The arm cables of a two-armed paint robot are plugged at this panel, which closes the back of the base drum. Take its centre as datum, y up.

The drum's opening is 392 x 382 mm, inside a land 24 wide. It has M6 threads at (±209, ±100) and (±100, ±202), and a sponge gasket inside them.

The panel carries, on its outer side, three bulkhead sockets (cut-out 112 x 36, M4 screws at ±65, ±16). On its inner side are a circuit board 180 x 130 on six standoffs (pressed into 4.2 mm holes at 0 and ±84, ±59 from its centre), a battery 60 x 56 (M4 screws through its ears at ±37, 0) and an air manifold 70 x 40 (M6 threads at ±26, 0), fed from outside by a fitting at its centre, 17 across flats. An M12 socket with an M16 neck serves an intrinsically safe sensor and must stay 50 mm from other terminals. An earth screw is needed.

Purge air passes from the drum to the room behind. 100 a year.

Nothing here needs depth, so the panel is a flat sheet: 5052 aluminium, 6 mm thick, laser-cut to 440 x 430 mm, with the small holes drilled and tapped. Six millimetres gives the M4 and M6 threads a usable length.

I split the face in two. The three sockets stand in a column at x -120, 115 mm apart, so each plug can be gripped. The board sits on the other half, centred at x 70, with the manifold above it and the battery below.

The sensor's socket goes in the lower corner at (165, -120), 55 mm from the board's edge to its centre and far from the power sockets. Two 40 mm holes, at the top and bottom near the middle, let the purge air through. The earth screw's M6 thread is at (-170, 55), between two sockets.

The model, in build123d:

```python
"""Connector panel."""

import math
from dataclasses import dataclass, replace
from build123d import *

X = Vector(1, 0, 0)
Y = Vector(0, 1, 0)
BASE = Location()
DRAFT = 1.2
LEAN = math.tan(math.radians(DRAFT))
CORE_PRINT = 40  # a cored opening runs this far out of its casting
GASKET = 3  # sponge gaskets lie in a rebate inside the screws, and the covers close on metal
LID = 5  # flat covers
LAND = 24  # sealing land round an opening
LAND_DEPTH = 18
PITCH = {3: 0.5, 4: 0.7, 5: 0.8, 6: 1, 8: 1.25, 10: 1.5, 12: 1.75, 16: 2, 20: 2.5}
CLEARANCE = {3: 3.4, 4: 4.5, 5: 5.5, 6: 6.6, 8: 9, 10: 11, 12: 13.5, 16: 17.5, 20: 22}  # ISO 273, medium
COUNTERBORE = {4: 8.5, 5: 9.5, 6: 11.5, 8: 15, 10: 18, 12: 21, 16: 26, 20: 36}
WASHER = {10: (10.5, 20, 2), 12: (13, 24, 2.5), 16: (17, 30, 3)}  # ISO 7089, 300 HV: bore, outside, thickness
CUT = Mode.SUBTRACT


def frame(origin, z, x):
    return Location(Plane(origin, x_dir=x, z_dir=z))


def polar(r, angle):
    return r * math.cos(math.radians(angle)), r * math.sin(math.radians(angle))


def circle_of(d, count, start=0):
    return tuple(polar(d / 2, start + 360 * k / count) for k in range(count))


def grid_of(xs, ys):
    return tuple((x, y) for x in xs for y in ys)


def oblong(x0, x1, y0, y1, r):
    """The corner circles of a rounded rectangle."""
    return (x1 - r, y0 + r, r), (x1 - r, y1 - r, r), (x0 + r, y1 - r, r), (x0 + r, y0 + r, r)


def ridged(x0, x1, y0, y1, r, parting=0):
    """An oblong whose top and bottom fall away from the parting at that x, for draft."""
    left, right = (LEAN * abs(x - parting) for x in (x0 + r, x1 - r))
    return ((x1 - r, y0 + r + right, r), (x1 - r, y1 - r - right, r), (parting, y1 - r, r),
            (x0 + r, y1 - r - left, r), (x0 + r, y0 + r + left, r), (parting, y0 + r, r))


def outline(circles, inset=0):
    """The face inside a band drawn round circles (x, y, r), counter-clockwise."""
    if len(circles) == 1:
        x, y, r = circles[0]
        return Face(Wire.make_circle(r - inset, Plane((x, y, 0))))
    pairs = list(zip(circles, circles[1:] + circles[:1]))
    normals = [math.degrees(math.atan2(b[1] - a[1], b[0] - a[0]) - math.acos((a[2] - b[2]) / math.dist(a[:2], b[:2]))) for a, b in pairs]

    def rim(circle, angle):
        return Vector(circle[:2]) + Vector(polar(circle[2] - inset, angle))

    edges = []
    for k, (a, b) in enumerate(pairs):
        middle = normals[k - 1] + (normals[k] - normals[k - 1]) % 360 / 2
        edges.append(Edge.make_three_point_arc(rim(a, normals[k - 1]), rim(a, middle), rim(a, normals[k])))
        edges.append(Edge.make_line(rim(a, normals[k]), rim(b, normals[k])))
    return Face(Wire(edges))


def prism(place, circles, z0, z1, inset=0):
    return Solid.extrude(place * Pos(0, 0, z0) * outline(circles, inset), Plane(place).z_dir * (z1 - z0))


def rod(place, r, z0, z1):
    return Solid.make_cylinder(r, z1 - z0, Plane(place).offset(z0))


def ruled(*sections):
    return Solid.make_loft([section.outer_wire() for section in sections], ruled=True)


def slab(place, circles, z0, z1, parting=0, edges=(0, 0), inset=0):
    """A cast body: widest at the parting, drafted both ways, its two ends rounded by edges."""
    levels = sorted({z0, min(max(parting, z0), z1), z1})
    with BuildPart() as body:
        add(ruled(*(Pos(0, 0, z) * outline(circles, inset + LEAN * abs(z - parting)) for z in levels)))
        for end, radius in zip((0, -1), edges):
            if radius > 0:
                fillet(body.edges().group_by(Axis.Z)[end], radius)
    return place * body.solid()


@dataclass(frozen=True)
class Bolts:
    """Screws through one joint face; z of the place points toward their heads."""
    place: Location
    points: tuple
    size: int
    length: int
    grip: float
    standard: str = "ISO4762"
    washers: bool = False

    @property
    def seat(self):
        """Diameter of the counterbores or spot faces."""
        return WASHER[self.size][1] + 2 if self.washers else COUNTERBORE[self.size]

    @property
    def depth(self):
        """Of the tapped holes."""
        return self.length - self.grip + 2 * PITCH[self.size]

    def on(self, place):
        return replace(self, place=place * self.place)


def holes(place, points, d, z0, z1):
    add([rod(place * Pos(*point), d / 2, z0, z1) for point in points], mode=CUT)


def tapped(bolts, through=0):
    holes(bolts.place, bolts.points, bolts.size, -(through or bolts.depth), 0)


def drilled(bolts, sink=0):
    """Clearance holes, and counterbores or spot faces that rise by sink from the heads' seats."""
    holes(bolts.place, bolts.points, CLEARANCE[bolts.size], 0, bolts.grip)
    if sink:
        holes(bolts.place, bolts.points, bolts.seat, bolts.grip, bolts.grip + sink)


@dataclass(frozen=True)
class Hatch:
    """A gasketed opening; the place lies on the machined land, z outward."""
    place: Location
    rim: tuple
    screws: int
    thickness: float = LID
    edge: float = 11  # screw centres from the rim
    land: float = LAND
    standard: str = "ISO7380"
    sponge: float = GASKET
    thread: float = 7  # the least that its screws engage

    @property
    def bolts(self):
        """In the frame of the cover, whose underside is z = 0."""
        if len(self.rim) == 1:
            points = circle_of(2 * (self.rim[0][2] - self.edge), self.screws, 180 / self.screws)
        else:
            path = outline(self.rim, self.edge).outer_wire()
            box = path.bounding_box()
            far = box.center() + (X if box.size.X > box.size.Y else Y) * box.diagonal
            start = path.param_at_point(path.closest_points(far)[0]) + 0.5 / self.screws
            spots = (path.position_at((start + k / self.screws) % 1) for k in range(self.screws))
            points = tuple((round(spot.X), round(spot.Y)) for spot in spots)
        return Bolts(BASE, points, 6, 12 if self.thickness + self.thread <= 12 else 16, self.thickness, self.standard)

    @property
    def ledge(self):
        """From the rim to the gasket's rebate."""
        return max(self.edge + 5, self.land - 8)

    @property
    def sunk(self):
        """The rebate's depth."""
        return self.sponge * 2 / 3

    def rebate(self):
        return prism(self.place, self.rim, -self.sunk, 0, self.ledge)

    def pad(self, depth):
        """The raised land, where it stands out square to the pull."""
        return prism(self.place, self.rim, -depth, 0)

    def boss(self, depth):
        """The raised land, where it stands out along the pull."""
        return slab(self.place, self.rim, -depth, 0, -depth, inset=-LEAN * depth)

    def lip(self, spread=0):
        return prism(self.place, self.rim, -LAND_DEPTH, CORE_PRINT, -spread)

    def opening(self, depth=LAND_DEPTH + 4):
        return ruled(*(self.place * Pos(0, 0, z) * outline(self.rim, self.land + LEAN * z) for z in (-depth, CORE_PRINT)))

    def tap(self):
        tapped(self.bolts.on(self.place))
        add(self.rebate(), mode=CUT)


def flat_cover(hatch):
    with BuildPart() as cover:
        extrude(outline(hatch.rim), hatch.thickness)
        drilled(hatch.bolts)
    return cover.part


LUG = 1.6  # ring terminal and toothed washer
DRUM_BACK = 330
PANEL = Hatch(frame((DRUM_BACK, 0, 3185), X, Y), ridged(-220, 220, -215, 215, 30), 8, 6)
INSIDE = Rot(180, 0, 0)  # the panel seen from within the drum
SOCKETS = {"painter": (-120, 115), "signal": (-120, 0), "opener": (-120, -115)}
SOCKET_CUTOUT = oblong(-56, 56, -18, 18, 3)  # heavy-duty housing, size 24 B
SOCKET_BOLTS = Bolts(Pos(0, 0, PANEL.thickness), grid_of((-65, 65), (-16, 16)), 4, 10, 4)
BOARD_STANDOFF = 16
STANDOFF_HOLE = 4.2
BOARD_HOLES = grid_of((-84, 0, 84), (-59, 59))
BOARD = Pos(70, 0, PANEL.thickness - BOARD_STANDOFF) * INSIDE
BATTERY = Pos(80, -135, 0) * INSIDE
BATTERY_BOLTS = Bolts(BASE, ((-37, 0), (37, 0)), 4, 10, 4)
MANIFOLD = Pos(66, 140, 0) * INSIDE
MANIFOLD_BOLTS = Bolts(INSIDE, ((-26, 0), (26, 0)), 6, 16, PANEL.thickness)
AIR_WAYS, AIR_WAY = grid_of((-15,), (-155, 155)), 40  # the purge air passes on from the drum into the room behind
EARTH_STUD = Bolts(INSIDE, ((-170, -55),), 6, 8, LUG)


@dataclass(frozen=True)
class Bulkhead:
    """A bought unit whose threaded neck passes a plate, under a lock nut; its sealing face is z = 0."""
    name: str
    what: str
    finish: str
    grams: int
    size: int
    flats: int
    body: tuple  # diameter, height
    bore: float = 0  # open from the neck's end
    neck: float = 15
    nut: float = 6


BLUE_SOCKET = Bulkhead("Blue socket", "M12 panel feed-through, 4 poles, sealed, for intrinsically safe circuits", "#3a7fd0 plastic", 25, 16, 22, (15, 16))
SENSOR_SOCKET = (165, -120)  # in the connector panel, over 50 from every other terminal


def spots(link, *points):
    return [(link * Pos(*point)).position for point in points]


with BuildPart() as panel:
    add(flat_cover(PANEL))
    thick = PANEL.thickness
    for point in SOCKETS.values():
        add(prism(Pos(*point), SOCKET_CUTOUT, 0, thick), mode=CUT)
        holes(Pos(*point), SOCKET_BOLTS.points, SOCKET_BOLTS.size, 0, thick)
    holes(BOARD, BOARD_HOLES, STANDOFF_HOLE, -BOARD_STANDOFF, 0)
    holes(BATTERY, BATTERY_BOLTS.points, BATTERY_BOLTS.size, -thick, 0)
    drilled(MANIFOLD_BOLTS.on(MANIFOLD))
    holes(MANIFOLD, [(0, 0)], 22, -thick, 0)
    holes(BASE, AIR_WAYS, AIR_WAY, 0, thick)
    holes(BASE, [SENSOR_SOCKET], BLUE_SOCKET.size + 0.5, 0, thick)
    tapped(EARTH_STUD)

result = panel.part
```
